An actuator's 5 mm rear shaft, with a flat 0.5 mm deep, ends too early to reach the position switches, and this part carries its rotation on to a magnet holder. Counted back from the shaft's tip, a clamp on the shaft ends 2.7 mm before it, a fixed web with a 6.8 mm hole lies from 2.4 to 4.8 mm, and the holder with its 4.1 mm bore sits from 16.3 to 23.3 mm; ahead of the web, only 5.6 mm radius is free. The holder locks on a flat that faces 130 degrees round from the shaft's flat, clockwise as seen from the holder's end, its magnet runs 4.4 mm from the axis and works reed switches outside, and the only load is the holder's own inertia, on 20,000 units a year.

A steel extension that drew the magnet's field would weaken what the reeds see, so the part is turned from 304, which is practically non-magnetic.

Only 2.6 mm of the shaft can be gripped. The 5.03 mm bore is that deep, and two M2 set screws cross it at 90 degrees, one on the flat to fix the angle and one on the round. A 9 mm head gives each screw 2 mm of thread and stops 0.6 mm short of the web.

Behind the head the part drops to 6 mm, which leaves 0.4 mm all round in the web's hole. The last 7 mm are 4 mm thick for the holder, with a shoulder to seat it and a flat 0.5 mm deep at the required angle. The end is flush with the holder's. All diameters come from one bar on the lathe; the flat and threads follow.

The model, in build123d:

```python
"""Joint. Extends the rear shaft into the switch unit. Origin in the mouth of its bore."""

from math import atan2, cos, degrees, radians, sin
from build123d import *

BODY_L = 20
LEAD_IN = 0.3
M2 = 2
REAR_OUT = 9
Z_REAR_TIP = -BODY_L - REAR_OUT
SWING = 240
Z_JOINT, JOINT_HEAD_D, JOINT_HEAD_L, JOINT_BORE, JOINT_SCREW_Z = -26.4, 9, 4.4, 5.03, -1.5
JOINT_D, JOINT_SHOULDER, TAIL_D, TAIL_L, TAIL_FLAT_X, TAIL_FLAT_L = 6, 18.9, 4, 7, 1.5, 6
FIRST_END = 180 - SWING / 2
SWITCH_X = 12
SWITCH_Y = -4.8
SWITCH_LAG = degrees(atan2(-SWITCH_Y, SWITCH_X))
HOLDER_A_AT = 32
MAGNET_LEAD = HOLDER_A_AT - SWITCH_LAG - FIRST_END


def polar(r, angle):
    return r * cos(radians(angle)), r * sin(radians(angle))


def outline(points, plane=Plane.XY):
    """A closed sketch through (u, v) points; a third number rounds that corner."""
    area = sum(a[0] * b[1] - a[1] * b[0] for a, b in zip(points, points[1:] + points[:1]))
    with BuildSketch(plane) as sketch:
        Polygon(*[p[:2] for p in (points if area > 0 else points[::-1])], align=None)
        for u, v, radius in (p for p in points if len(p) == 3):
            fillet(sketch.vertices().sort_by_distance((u, v, 0))[0], radius)
    return sketch.sketch


def section(points):
    """Half a section, as (radius, z), to revolve about Z."""
    return outline(points, Plane.XZ)


def radial(r, angle, z):
    """A plane that faces outward from the shaft, with its x along the shaft."""
    return Plane(origin=(*polar(r, angle), z), x_dir=(0, 0, 1), z_dir=(*polar(1, angle), 0))


JOINT_L = JOINT_SHOULDER + TAIL_L
JOINT_SCREWS_AT, TAIL_FLAT_AT = (0, 90), MAGNET_LEAD + 180
JOINT_INSIDE = [(JOINT_BORE / 2 + LEAD_IN, 0), (JOINT_BORE / 2, -LEAD_IN), (JOINT_BORE / 2, Z_REAR_TIP - Z_JOINT), (0, Z_REAR_TIP - Z_JOINT)]
JOINT_OUTSIDE = [(TAIL_D / 2 - LEAD_IN, -JOINT_L), (TAIL_D / 2, LEAD_IN - JOINT_L), (TAIL_D / 2, -JOINT_SHOULDER),
                 (JOINT_D / 2, -JOINT_SHOULDER), (JOINT_D / 2, -JOINT_HEAD_L),
                 (JOINT_HEAD_D / 2 - LEAD_IN, -JOINT_HEAD_L), (JOINT_HEAD_D / 2, LEAD_IN - JOINT_HEAD_L), (JOINT_HEAD_D / 2, 0)]

with BuildPart() as part:
    revolve(section([*JOINT_INSIDE, (0, -JOINT_L), *JOINT_OUTSIDE]), Axis.Z)
    with Locations(*[radial(JOINT_HEAD_D / 2, a, JOINT_SCREW_Z) for a in JOINT_SCREWS_AT]):
        Cylinder(M2 / 2, JOINT_HEAD_D, mode=Mode.SUBTRACT)
    with Locations(radial(TAIL_FLAT_X, TAIL_FLAT_AT, -JOINT_L)):
        Box(2 * TAIL_FLAT_L, TAIL_D, 1, align=(Align.CENTER, Align.CENTER, Align.MIN), mode=Mode.SUBTRACT)

result = part.part
```
